- Covers a round infrared sensor that plugs up into a toy quadcopter's belly.
- Datum: the sensor's axis, z up from the frame's seam, mm. The belly is at z = -15.
- Housing: 28 across, 1.1 mm wall, rim at z = -16.05. Two hooks pass up through the lid at x = ±(4.7 to 6.5), 3.6 wide about y = 1.2.
- Board: 24.6 across, top at z = -19.4, to be held down. Lamps at (9.3, -5.2) and receivers at (9, 1.4), repeated every 90 degrees, look outward through notches in the housing; those for the lamps are 5.5 wide.
- Four pins at y = -5.1 reach z = -11.86. They enter a socket 10.2 x 2.5, flush with the belly, inside a window 13.4 x 5.7.
- Lamp light must reach neither the receivers directly nor the belly above, nor the camera ahead of it at y = -18 to -33.
- Plugged in blind by children. 100,000 a year.

Stray light is the main problem, so the lid carries the light shields. It is moulded in black polycarbonate, like a plate with everything standing on it, and leaves the mould straight. The black must be carbon black, since polycarbonate that is only dyed black can let infrared through.

The plate is 1 mm thick and stays 0.05 mm below the belly. A ring under it centres it in the housing, and a fine ridge on the rim melts in ultrasonic welding. Two slots let the hooks through.

Round each lamp stands a hood, 5.2 mm wide with walls of about 1 mm. It reaches down to the board, which it also holds, and out through the housing's notch. Light leaves only by a slit of 2.8 x 0.3 mm at board level, so a direct ray from the lamp's middle climbs by about 5 degrees at most.

On top, a shroud of about 13 x 5.3 mm surrounds the pins and ends 0.36 mm above them. Its chamfered rim finds the belly's window first, so a child can't bend a pin.

The model, in CadQuery:

```python
"""Obstacle sensor lid."""

import math
import cadquery as cq

WALL = 0.9
SKIN, PLATE = 1.0, 1.15  # walls of the curved shells and of small flat pieces
DRAFT = math.tan(math.radians(1))
SEAM_GAP = 0.15
LEAD_IN = 0.3  # chamfer on pegs, spigots and their holes
COVE, ROOT = WALL / 2, 0.3  # inside radii between walls, and at the roots of ribs and bosses
WELD_RIDGE = (0.5, 0.3)  # width and height of the energy director under each welded lid
TUB_DEPTH = 15
BOARD_T = 0.8
PIN_PITCH = 2.54
STRIP_L = 5
PORT_Z = STRIP_L - TUB_DEPTH
SENSOR_ROW = -21.1
SENSOR_Y = -16
SENSOR_D = 28
SENSOR_BOARD_TOP = -19.4
SENSOR_RIM, SENSOR_WALL = -TUB_DEPTH - 0.05 - SKIN, 1.1
HOOK_X = 6
HOOK_Y = 1.2
HOOK_WIDE = 3.6
SHROUD, SHROUD_TOP = (4 * PIN_PITCH + 2.8, PIN_PITCH + 2.8), PORT_Z - 1.5  # round the module's pins, and higher than they are
EYE_AT, EYE_WINDOW, LAMP_AT = (9, 1.4), 4.6, (9.3, -5.2)  # (outward, aside): a receiver and a lamp look out side by side, four ways
HOOD_WIDE, LAMP_SLIT = 5.2, (2.8, 0.3)  # a lamp's hood, and the width and the height over the board of the slit under its brow


def oblong(x0, x1, y0, y1, r=0):
    return (x0 + x1) / 2, (y0 + y1) / 2, x1 - x0, y1 - y0, r


def stack(plan, *levels):
    """A solid on one plan, through levels of (height, inset)."""
    x, y, length, width, r = plan
    sections = []
    for z, inset in levels:
        section = cq.Sketch().rect(length - 2 * inset, width - 2 * inset)
        if r:
            section = section.vertices().fillet(max(r - inset, 0.2))
        sections.append(section.moved(cq.Location((0, 0, z))))
    return cq.Workplane("XY", origin=(x, y, 0)).placeSketch(*sections).loft(ruled=True)


def boss(d, tip, root):
    """A post that is d across at its tip and grows by its draft toward its root."""
    high = abs(root - tip)
    cone = cq.Solid.makeCone(d / 2, d / 2 + DRAFT * high, high, cq.Vector(0, 0, tip), cq.Vector(0, 0, root - tip))
    return cq.Workplane(obj=cone)


def rib(x0, x1, y0, y1, tip, root, r=0):
    """A drafted rib or pad, of these sizes at its tip."""
    return stack(oblong(x0, x1, y0, y1, r), (tip, 0), (root, -0.7 * DRAFT * abs(root - tip)))


def notch(x, half, y0, y1, sill, top):
    """An opening that runs from its sill up through a wall's rim, with draft for the steel that forms it."""
    return stack(oblong(x - half, x + half, y0, y1), (sill, 0), (top, -3 * DRAFT * (top - sill)))


def weld_ridge(plan, z, inset):
    """The energy director under a lid, along the middle of the rim that it is welded to."""
    wide, high = WELD_RIDGE
    outer, inner = (stack(plan, (z, inset + way * wide / 2), (z - high, inset + way * 0.05)) for way in (-1, 1))
    return outer.cut(inner)


def sensor_windows():
    """Notches for the receivers, and for the lamps' hoods; these reach the board's underside, so that no sill throws light upward."""
    sizes = ((EYE_AT, EYE_WINDOW, 0.2), (LAMP_AT, HOOD_WIDE + 2 * SEAM_GAP, BOARD_T))
    windows = [notch(-aside, wide / 2, out, SENSOR_D / 2 + 0.5, SENSOR_BOARD_TOP - drop, SENSOR_RIM + 0.1) for (out, aside), wide, drop in sizes]
    return [window.rotate((0, 0, 0), (0, 0, 1), way) for way in (0, 90, 180, 270) for window in windows]


def root_edges(body, z):
    """The edges where features stand on the disc's face at height z, without the disc's rim."""
    return body.edges().filter(lambda edge: abs(edge.Center().z - z) < 0.01 and edge.Length() < SENSOR_D)


under, inside, row, (out, aside) = SENSOR_RIM, SENSOR_D - 2 * SENSOR_WALL, SENSOR_ROW - SENSOR_Y, LAMP_AT
shroud = oblong(-SHROUD[0] / 2, SHROUD[0] / 2, row - SHROUD[1] / 2, row + SHROUD[1] / 2, 0.6)
lid = cq.Workplane("XY", origin=(0, 0, under)).circle(SENSOR_D / 2).extrude(SKIN)

# A hood round each lamp runs out through the housing's wall and holds the board down. It shades the receivers, and its brow keeps the beam off belly and camera
front, (wide, high) = SENSOR_D - 0.9, LAMP_SLIT
hood = rib(out - 2.1, SENSOR_D, aside - HOOD_WIDE / 2, aside + HOOD_WIDE / 2, SENSOR_BOARD_TOP, under + 0.1, 1.3).intersect(
    boss(front, SENSOR_BOARD_TOP, under + 0.1)
)
room = rib(out - 1.1, SENSOR_D + 1, aside - 1.5, aside + 1.5, under + 0.2, SENSOR_BOARD_TOP - 1, COVE).intersect(
    boss(front - 2 * SKIN - 0.1, under + 0.2, SENSOR_BOARD_TOP - 1)
)
room = room.edges().filter(lambda edge: edge.Center().x > out and edge.BoundingBox().zlen > SKIN).fillet(COVE)
slit = cq.Workplane("XY", origin=(out, aside, SENSOR_BOARD_TOP)).box(SENSOR_D - out, wide, high, centered=(False, True, False))
hood = hood.cut(room).cut(slit)
for way in (0, 90, 180, 270):
    lid = lid.union(hood.rotate((0, 0, 0), (0, 0, 1), way))
lid = root_edges(lid, under).fillet(ROOT)

# A ring centres the lid in the housing
r = inside / 2 - 0.1
ring = (
    cq.Workplane("XZ")
    .moveTo(r - 2 * SKIN, under + SKIN / 2)
    .lineTo(r - 2 * SKIN, under)
    .lineTo(r - SKIN - COVE, under)
    .tangentArcPoint((r - SKIN, under - COVE), relative=False)
    .lineTo(r - SKIN, under - 0.6)
    .lineTo(r, under - 0.6)
    .lineTo(r, under - ROOT)
    .tangentArcPoint((r + ROOT, under), relative=False)
    .lineTo(r + SKIN, under)
    .lineTo(r + SKIN, under + SKIN / 2)
    .close()
    .revolve(360, (0, 0, 0), (0, 1, 0))
)
lid = lid.union(ring)
ridge = weld_ridge(oblong(-SENSOR_D / 2, SENSOR_D / 2, -SENSOR_D / 2, SENSOR_D / 2, SENSOR_D / 2 - 0.05), under, SENSOR_WALL / 2)
for window in sensor_windows():
    ridge = ridge.cut(window)
lid = lid.union(ridge)

# The shroud guards the pins, and finds the belly's window and the socket before them
lid = lid.union(stack(shroud, (under + SKIN / 2, 0), (SHROUD_TOP - LEAD_IN, 0.04), (SHROUD_TOP, 0.04 + LEAD_IN)))
lid = root_edges(lid, under + SKIN).fillet(SKIN / 2)
lid = lid.cut(stack(shroud, (under, PLATE + 0.08), (SHROUD_TOP - LEAD_IN, PLATE), (SHROUD_TOP, PLATE - 0.2)))
hook_inner, hook_outer = HOOK_X - 1.8, HOOK_X + 0.7
hook_holes = (
    cq.Workplane("XY", origin=(0, 0, under))
    .pushPoints([(side * (hook_inner + hook_outer) / 2, HOOK_Y) for side in (-1, 1)])
    .rect(hook_outer - hook_inner, HOOK_WIDE + 2 * 0.2)
    .extrude(SKIN)
)
lid = lid.cut(hook_holes)

result = lid
```
